A drone's arm folds sideways by hand on a vertical pin. Its plastic knuckle turns between two fixed ears, and a pair of these bushes, one from each end, gives it a bearing.

- Pin: ground steel, 5 mm in diameter.
- Knuckle: a 7 mm through bore, 35.7 mm long. Its end faces are about 10.5 mm across.
- Ears: 38 mm apart, so 1.15 mm is free at each end of the knuckle.
- Unlocked, the arm hangs on the pin with a 1.2 kg rotor 430 mm out: 5.1 N m across the pin, and the weight downwards.
- It must turn freely without rattling, unlubricated, in dust and fertiliser spray.
- The bush must stay in the knuckle when the pin is drawn.
- 36,000 a year.

The bush is acetal copolymer, which runs on steel without grease, withstands ammonium salts and cuts fast from bar. That matters at 36,000 a year. Brass C360 runs dry and cuts as fast, but it fails in this spray: the ammonium in many fertilisers corrodes brass, and a pitted bush would wear and bind on the pin.

The seat is 7.06 mm in diameter, a 0.06 mm press in the knuckle's bore, with a 0.3 mm chamfer to start it. The press closes the acetal bore by about 0.05 mm, so it is turned to 5.15 mm and keeps 0.1 mm on the pin. Turned to 5.1 mm, it would keep only half of that. Each bush is 8 mm long, so the pair's middles stand 27.7 mm apart. The hanging rotor then loads each with 5.1 / 0.0277 = 184 N, or 184 / (5.1 × 8) = 4.5 MPa, which is low for acetal.

A flange 10 mm across and 1 mm thick takes the arm's weight, so the knuckle never rubs on the ears. It leaves 0.15 mm of play at each end and stays within the knuckle's face.

CAD program (FreeCAD, mm):

```python
"""Pivot bush."""

import FreeCAD as App
import Part
from FreeCAD import Vector

FLANGE_Z = 28
PIVOT_BORE = 5.15  # as turned in acetal; the press closes it to about 5.1
BUSH_D, BUSH_L, BUSH_PRESS, BUSH_FLANGE_D, BUSH_FLANGE_T = 7, 8, 0.06, 10, 1

bush = Part.makeCylinder((BUSH_D + BUSH_PRESS) / 2, BUSH_L)
bush = bush.makeChamfer(0.3, [e for e in bush.Edges if e.CenterOfMass.z > BUSH_L - 0.01])
bush = bush.fuse(Part.makeCylinder(BUSH_FLANGE_D / 2, BUSH_FLANGE_T, Vector(0, 0, -BUSH_FLANGE_T)))
bush = bush.cut(Part.makeCylinder(PIVOT_BORE / 2, 2 * FLANGE_Z, Vector(0, 0, -FLANGE_Z)))

result = bush.removeSplitter()
Part.show(result)
```
